A worm gear nods a robot's head. Its upper bearing sits flush in the open end of the gear's case, and this part keeps it there.

Datum: worm axis, on the case's end face.
- Bearing: 10 x 22 x 6 mm. Only its outer ring may be touched; the inner ring is 13.8 mm across.
- The worm's 10 mm end stands 1 mm out of the case and turns.
- Case end: 30 mm wide, from -25 to +23 mm the other way, with M3 threads, 8 mm deep, at (-10, -18.5) and (10, 18.5).
- The neck's walls stand at ±25 mm in that long direction.
- Thrust: 600 N outward, when someone pushes the top of the head.
- Removable, to take out the worm.
- 100 a year.

The 600 N goes from the bearing's outer ring through a plate into two M3 screws, 300 N each. The weakest section lies beside the centre hole, where 12 mm of width remains. With about 12 mm of lever, a 4 mm plate sees 300 x 12.1 / 32 = 113 MPa, under half the yield of 6061-T6.

The hole is 18 mm. It laps 2 mm over the outer ring, stays 2 mm clear of the inner one, and lets the worm's end turn freely.

The outline is 30 x 48 mm, centred on the axis, so it keeps 1 mm off both neck walls. Two 3.4 mm holes meet the threads on the diagonal, one on each side of the bearing.

It is milled from plate, with plain faces and no step, as the bearing is already flush.

The part in FreeCAD (millimetres):

```python
"""Thrust cap. Origin: the worm axis, in the cap's outer face; z runs toward the case, whose end face lies at z = 4."""

import FreeCAD as App
import Part
from FreeCAD import Vector

CASE_HALF = 15
CASE_SIDE = 23
CASE_PLATE = 4
CASE_SCREWS = [(x, y) for x in (-10, 10) for y in (-18.5, 18.5)]
CLEAR = {3: 3.4, 4: 4.5, 5: 5.5, 6: 6.6, 8: 9}
BEARINGS = {688: (8, 16, 5), 6000: (10, 26, 8), 6800: (10, 19, 5), 6900: (10, 22, 6), 6901: (12, 24, 6), 6908: (40, 62, 12)}

hole = BEARINGS[6900][1] - 4
screws = CASE_SCREWS[::3]

plate = Part.makeBox(2 * CASE_HALF, 2 * CASE_SIDE + 2, CASE_PLATE, Vector(-CASE_HALF, -CASE_SIDE - 1, 0))
plate = plate.makeFillet(3, [e for e in plate.Edges if e.BoundBox.ZLength > CASE_PLATE / 2])
plate = plate.cut(Part.makeCylinder(hole / 2, CASE_PLATE))
for x, y in screws:
    plate = plate.cut(Part.makeCylinder(CLEAR[3] / 2, CASE_PLATE, Vector(x, y, 0)))

result = plate
Part.show(result)
```
